A robot's forearm has an open flank on each side with a belt drive in it. The second flank is the first one turned over about the forearm's length. From the wrist axis, the milled rim is a round of 48 mm radius in front, widens to 106 mm between 88 and 109 mm behind, and ends at 211. M4 threads lie 42 mm ahead; 42 above and below, at 0 and 82 behind; and 45 above and below, at 202 behind.

Pulleys stand 9.8 mm over the rim, at the axis and 122 mm behind it; on the first flank the rear one lies 23 mm below the axis. Each cover also carries a panel connector that faces the tool: a 15-pin D-sub on one side, an RJ45 on the other. Both have a flange 31 by 15 mm with screws 25 apart, reach 15 mm inwards at most, and trail a cable. The cover may rise 45 mm over the rim. IP40, indoors, 1,200 a year.

Since one flank is the other turned over, a single cover fits both, and 1,200 a year carry the mould. The material is ABS with a 2 mm wall, which thins to 1.3 mm in the ramp's steep side; ABS still fills that.

In front the cover is a flat tray 13 mm high, which leaves 1.2 mm over the pulley and keeps the wrist end slim. A connector flange 15 mm high cannot stand in that. Behind 109 mm the cover therefore rises in a bulge up to 32 mm high, and the step faces the tool: its front wall holds the connector, centred 22 mm over the rim. The window is 20.5 by 13.2 mm with an ear for each screw, so it takes either connector. It lies across the mould's opening direction, so a slide forms it.

A ramp leads up to the bulge beside the window. Its side stands 24 mm from the connector's middle, so a D-sub plug with a hood 44 mm wide, like the one at the robot's foot, goes in with nearly 2 mm to spare. With a ramp 6 mm wider, the hood would strike its side by 4 mm. The pulleys don't need that width, as they clear the flat tray. Seven M4 screws sit in wells open to the edge, on 3.5 mm seats. The two rear wells are open round the corner, where a closed one would leave a thin fin.

The model, in CadQuery:

```python
"""Forearm cover."""

import math
import cadquery as cq

FAR = (0, 1, 0)
SIDES = (-1, 1)


def polar(radius, angle, centre=(0, 0)):
    return centre[0] + radius * math.cos(math.radians(angle)), centre[1] + radius * math.sin(math.radians(angle))


def corners(*points):
    """The outline of a polygon (x, y, corner radius)."""
    circles = []
    for a, b, c in zip(points[-1:] + points[:-1], points, points[1:] + points[:1]):
        back, ahead = (cq.Vector(p[0] - b[0], p[1] - b[1]).normalized() for p in (a, c))
        centre = cq.Vector(b[0], b[1]) + (back + ahead) * (b[2] / back.cross(ahead).Length)
        circles.append((centre.x, centre.y, math.copysign(b[2], ahead.cross(back).z)))
    return circles


DRAFT = math.tan(math.radians(1))
CLEARANCE = {3: 3.4, 4: 4.5, 5: 5.5, 6: 6.6, 8: 9, 10: 11}
COVER_SEAT = 3.5
WELL = 5.5
WELL_COVE = 1
BOSS_FLARE = 4
FACET_COVE = 2
PANEL_WINDOW = (20.5, 13.2)
DSUB_PITCH = 25
NOSE_HALF = 48
TAIL_HALF = 53
STEP_X = (88, 109)
FOREARM_SCREWS = [(-42, 0, 180), (0, 42, 90), (0, -42, 270), (82, 42, 90), (82, -42, 270), (202, 45, 0, 90), (202, -45, 270, 360)]  # the rear wells are open round the corner
SHELL_H, SHELL_WALL, SHELL_END, BULGE_HALF = 13, 2, 209, 34
BULGE_ROWS = [(STEP_X[1], 31), (136, 32), (SHELL_END - 1, 20)]  # along, height over the rim
RAMP_ROWS, RAMP_TOP = [(18, 12.5), (50, 15), (80, 20.5), (STEP_X[1] + 3, 31)], 1  # the ramp's top ends here, clear of a D-sub plug's 44 mm hood
RAMP_COVE_FROM = 40  # where the ramp stands high enough for a round at its foot
USER_SOCKET = cq.Plane(origin=(STEP_X[1] + 22 * DRAFT, 26, 22), xDir=FAR, normal=(-1, 0, DRAFT))  # in the forearm cover's frame


def outline(circles, grow=0):
    circles = [(x, y, r + grow) for x, y, r in circles]
    pairs = list(zip(circles, circles[1:] + circles[:1]))
    normals = [math.degrees(math.atan2(b[1] - a[1], b[0] - a[0]) - math.acos((a[2] - b[2]) / math.dist(a[:2], b[:2]))) for a, b in pairs]
    edges = []
    for k, (a, b) in enumerate(pairs):
        start, end = normals[k - 1], normals[k]
        sweep = (end - start) % 360 if a[2] > 0 else -((start - end) % 360)
        edges.append(cq.Edge.makeThreePointArc(*(cq.Vector(*polar(a[2], start + sweep * f, a)) for f in (0, 0.5, 1))))
        edges.append(cq.Edge.makeLine(cq.Vector(*polar(a[2], end, a)), cq.Vector(*polar(b[2], end, b))))
    return cq.Wire.assembleEdges(edges)


def slab(circles, *levels):
    """A solid through an outline at levels (height, how much the outline has grown there)."""
    return cq.Solid.makeLoft([outline(circles, grow).moved(cq.Location((0, 0, height))) for height, grow in levels], True)


def notches(screws, z0, z1, grow=0, slope=2 * DRAFT, flare=2):
    """Screw wells (x, y, ways out) that are open to a cover's edge."""
    return [slab([(x, y, WELL), *((*polar(30, way, (x, y)), WELL + flare) for way in ways)], (z0, grow), (z1, grow + slope * (z1 - z0))) for x, y, *ways in screws]


def pin_holes(screws, height=COVER_SEAT):
    return [cq.Solid.makeCone(2.25, 2.25 + DRAFT * (height + 2), height + 2, cq.Vector(x, y, -1)) for x, y, *_ in screws]


def forearm_outline(end, r=3):
    side = corners((0, -NOSE_HALF, 1), (STEP_X[0], -NOSE_HALF, 30), (STEP_X[1], -TAIL_HALF, 30), (end, -TAIL_HALF, r), (end, 0, 1))[1:4]
    return [(0, 0, NOSE_HALF), *side, *((x, -y, radius) for x, y, radius in side[::-1])]


def crowned(circles, height, edge, wall=0):
    below = -1 if wall else 0
    solid = slab(circles, (below, -0.3 - wall - below * 2 * DRAFT), (height - wall, -0.3 - wall - 2 * DRAFT * (height - wall)))
    return cq.Workplane(obj=solid).edges(">Z").fillet(edge - wall).val()


def new_edges(*parts, combined):
    """The edges of a combined solid that none of its parts had."""
    old = [e for part in parts for e in part.Edges()]
    return cq.Compound.makeCompound(combined.Edges()).cut(*old).Edges()


def blend(combined, parts, radius, above=-0.9):
    """Rounds the corners in which the parts of a solid meet, above that height."""
    solid = combined.Solids()[0]
    return solid.fillet(radius, [e for e in new_edges(*parts, combined=solid) if e.positionAt(0.5).z > above])


def less_wells(hull, screws, top=50):
    wells = [cq.Workplane(obj=well).edges("<Z").fillet(WELL_COVE).val() for well in notches(screws, COVER_SEAT, top)]
    return hull.cut(*wells, *pin_holes(screws))


def less_bosses(room, screws, wall, top=50):
    """A cover's room, less the wall round each screw well, which blends into the shell."""
    floor = room.BoundingBox().zmin + 0.1
    for boss in notches(screws, -2, top, wall - 0.2, flare=BOSS_FLARE):
        room = blend(room.cut(boss), (room, boss), wall / 2, floor)
    return room


def shell_parts(wall=0):
    """The forearm cover: a flat tray, a faceted bulge behind, and a ramp up to it over the belt."""
    def facets(x, y0, y1, top0, top1, height, lean=0.0):
        points = [(y0 + wall, 6), (y1 - wall, 6), (top1 - wall * 0.5, height - wall), (top0 + wall * 0.5, height - wall)]
        section = cq.Face.makeFromWires(cq.Wire.makePolygon([cq.Vector(x + lean * z, y, z) for y, z in points], close=True))
        if wall:
            section = section.fillet2D(FACET_COVE, sorted(section.Vertices(), key=lambda v: v.Z)[2:])
        return section.outerWire()

    foot, last = TAIL_HALF - 1, len(BULGE_ROWS) - 1
    bulge = [facets(x + wall * (k == 0) - wall * (k == last), -foot, foot, -BULGE_HALF, BULGE_HALF + 9 * (k == 0) + 4 * (k == 1), h, DRAFT * (k == 0) - 0.04 * (k == last))
             for k, (x, h) in enumerate(BULGE_ROWS)]
    ramp = [facets(x + wall, 1 - NOSE_HALF, RAMP_TOP + 2, -BULGE_HALF - (31 - h) / 2, RAMP_TOP, h - 0.5) for x, h in RAMP_ROWS]
    return crowned(forearm_outline(SHELL_END, 6), SHELL_H, 4, wall), cq.Solid.makeLoft(bulge, True), cq.Solid.makeLoft(ramp)


def shell_hull():
    tray, bulge, ramp = shell_parts()
    hull = tray.fuse(bulge, ramp).clean().Solids()[0]
    seams = [e for e in new_edges(tray, bulge, ramp, combined=hull) if RAMP_COVE_FROM < e.positionAt(0.5).x < STEP_X[1] + 1]  # the steep corners beside the ramp
    return hull.fillet(SHELL_WALL / 2, [e for e in seams if e.positionAt(0.5).y > 0 or e.positionAt(0.5).z < SHELL_H + 0.1])


def shell_room():
    tray, bulge, ramp = shell_parts(SHELL_WALL)
    front, rear = FOREARM_SCREWS[:-2], FOREARM_SCREWS[-2:]
    bulge = cq.Workplane(obj=bulge).faces("<X or >X").edges("not <Z").fillet(SHELL_WALL / 2).val()
    bulge = less_bosses(bulge, rear, SHELL_WALL)
    room = less_bosses(less_bosses(tray, rear, SHELL_WALL).fuse(bulge, ramp).clean().Solids()[0], front, SHELL_WALL)
    return room.fuse(slab(panel_cutout(), (-2 * SHELL_WALL, 0), (-SHELL_WALL, 0)).moved(cq.Location(USER_SOCKET)))


def panel_cutout():
    """The window for a D-sub of shell size E or for the RJ45 jack, with an open ear for each screw."""
    (half, high), ear = (size / 2 for size in PANEL_WINDOW), CLEARANCE[3] / 2
    end = [(half - 1.5, 1.5 - high, 1.5), (half + 0.5, -ear - 0.5, -0.5), (DSUB_PITCH / 2, 0, ear), (half + 0.5, ear + 0.5, -0.5), (half - 1.5, high - 1.5, 1.5)]
    return [(s * u, s * v, r) for s in SIDES for u, v, r in end]


def socket_window():
    return slab(panel_cutout(), (-SHELL_WALL, 0), (0, 0.07)).moved(cq.Location(USER_SOCKET))


result = (
    cq.Workplane(obj=less_wells(shell_hull(), FOREARM_SCREWS))
    .cut(cq.Workplane(obj=shell_room()))
    .cut(cq.Workplane(obj=socket_window()))
)
```
